A bracket on a robot's upper arm guides the hoses and cables that customers lead to their tools. Its far end needs a piece that carries two hose holders.

Positions are (forward, up) from the elbow axis, in mm, in the plane of the rail's front face.
- Rail: steel box section, 30 high and 20 deep with 2 mm walls. It slopes 10.5° down toward the front and ends at (328, 308). Its front face lies in the datum plane.
- Holders: one M6 screw each, at (341, 309) and (378, 286), put in from the front. Nothing can be held behind them.
- It moves with the arm all day, among chips and coolant.
- 1,200 a year.

Both holders hang on single screws that no nut can back, so the threads have to be in the piece itself. Plate 12 mm thick gives M6 a thread twice its diameter long.

S235 welds to the rail without preparation and is cut by laser to any outline, so an irregular shape costs no tool. The plate lies on the rail's front face and laps its end by up to 8.7 mm at the top, running out to nothing at the bottom. One weld follows that edge, and a second joins the rail's end to the plate's back. The first alone would be a hinge: 22 mm long with a throat of 1.4 mm, it has a section modulus of 22 × 1.4² / 6 = 7.2 mm³, and 34 N pulling the lower holder out from the arm, 50 mm away, would bring it to the 235 MPa at which S235 yields.

From the rail's end the plate widens forward and down to take in the second thread. A finger 20 mm wide at its root and 19 mm at its top rises at the front to 375 mm. Tapping comes before welding, and powder coating afterwards, with both threads plugged, protects the bracket's outside. Inside, the open rail stays bare beyond its ends.

The part in OpenSCAD (millimetres):

```openscad
// Bracket tip.

$fn = 96;
eps = 0.01;

TIP_SHEET = 12;
TIP_OUTLINE = [[322, 324], [326, 298], [346, 296], [370, 276, 3], [390, 274, 3], [395, 335, 3], [386, 337], [385, 374, 3], [366, 375, 3], [366, 328, 4]];
TIP_SCREWS = [[341, 309], [378, 286]];
TIP_SCREW_D = 6;

function xy(p) = [p[0], p[1]];
function unit(v) = v / norm(v);

// The corner at p, between its neighbours a and b, as an arc of radius r
function arc(a, p, b, r, steps = 24) =
    let (
        u = unit(a - p),
        v = unit(b - p),
        half = acos(u * v) / 2,
        way = unit(u + v),
        centre = p + way * r / sin(half),
        middle = atan2(-way[1], -way[0]),
        sweep = -sign(cross(u, v)) * (90 - half)
    )
    [for (i = [0 : steps])
        let (angle = middle + sweep * (2 * i / steps - 1))
        centre + r * [cos(angle), sin(angle)]];

// Each corner [u, v, r] of a closed outline as a point, or an arc of a radius r
function eased(points) =
    let (n = len(points))
    [for (k = [0 : n - 1])
        let (p = points[k])
        each len(p) > 2
            ? arc(xy(points[(k + n - 1) % n]), xy(p), xy(points[(k + 1) % n]), p[2])
            : [p]];

difference() {
    linear_extrude(TIP_SHEET)
        polygon(eased(TIP_OUTLINE));

    for (p = TIP_SCREWS)
        translate([p[0], p[1], -eps])
            cylinder(d = TIP_SCREW_D, h = TIP_SHEET + 2 * eps);
}
```
